Air enters a computer case through slim windows at both sides of its plastic front, and a screen behind them has to pass that air while hiding the inside. Each front has two such places, one the other turned half round, so 120,000 screens are needed a year. The bed is 10.2 mm wide with ends slanted at 45 degrees, 294 mm long at its inner edge and 273.6 at its outer; from mid-length, the windows end at 139.5 mm on the inner edge, with the same slant. Barbs 5 mm long at 25, 85 and 108 mm either side of the middle reach 0.5 mm over both long edges, 0.5 mm above the bed, and the screen is pressed in past them by hand.

The barbs leave 0.5 mm above the bed, so 0.4 mm steel leaves 0.1 mm for paint and play. A powder coat of 0.06 mm on each face would make the strip 0.52 mm thick, too much for the barbs. An electrocoat of 0.02 mm a face makes it 0.44 mm and leaves 0.06 mm of play. The strip is 10 mm wide and lies 0.4 mm under the barbs on each side. It is tilted under the inner row and pressed past the outer one.

Round holes of 1.7 mm at 2.4 mm pitch, in staggered rows, leave webs of 0.7 mm. That is more than the sheet's thickness, so the punches don't tear them. The field is about 43% open: once coated, a hole is 1.66 mm wide, or 2.16 mm² in each 4.99 mm² cell.

The holes stop where the windows end, so both ends stay plain and stiff. The outline and hole pattern are symmetrical about mid-length, so one part fits both sides. The holes are pierced at three stations, to keep enough steel in the die, then the strip is blanked and electrocoated dark.

CAD program (CadQuery, mm):

```python
"""Mesh strip, drawn in its place on the right: x from the middle of the plastic front, z from the strip's mid-length, the bed at y = -29. Turned half round, it serves the left."""

from math import radians, sin
import cadquery as cq

FACE_X = 71
STRIP_HALF = 151
WINDOW_X = (72, 82.2)
WINDOW_END = 139.5
SEAT_Y, MESH_T, MESH_D, MESH_PITCH = -29, 0.4, 1.7, 2.4


def staggered(pitch, columns, rows):
    """Centred rows of holes; every second row has one hole less."""
    return [((i - (columns - 1 - j % 2) / 2) * pitch[0], (j - (rows - 1) / 2) * pitch[1]) for j in range(rows) for i in range(columns - j % 2)]


def mesh_holes():
    holes = [(sum(WINDOW_X) / 2 + x, z) for x, z in staggered((MESH_PITCH, MESH_PITCH * sin(radians(60))), 4, 135)]
    return [(x, z) for x, z in holes if abs(z) + x < WINDOW_END + WINDOW_X[0]]


inner, outer, end = WINDOW_X[0] + 0.1, WINDOW_X[1] - 0.1, STRIP_HALF - 3.2 + FACE_X
mesh = (
    cq.Workplane("XZ", origin=(0, SEAT_Y, 0))
    .polyline([(inner, inner - end), (outer, outer - end), (outer, end - outer), (inner, end - inner)])
    .close()
    .extrude(-MESH_T)
    .edges("|Y")
    .fillet(0.8)
    .pushPoints(mesh_holes())
    .hole(MESH_D)
)

result = mesh
```
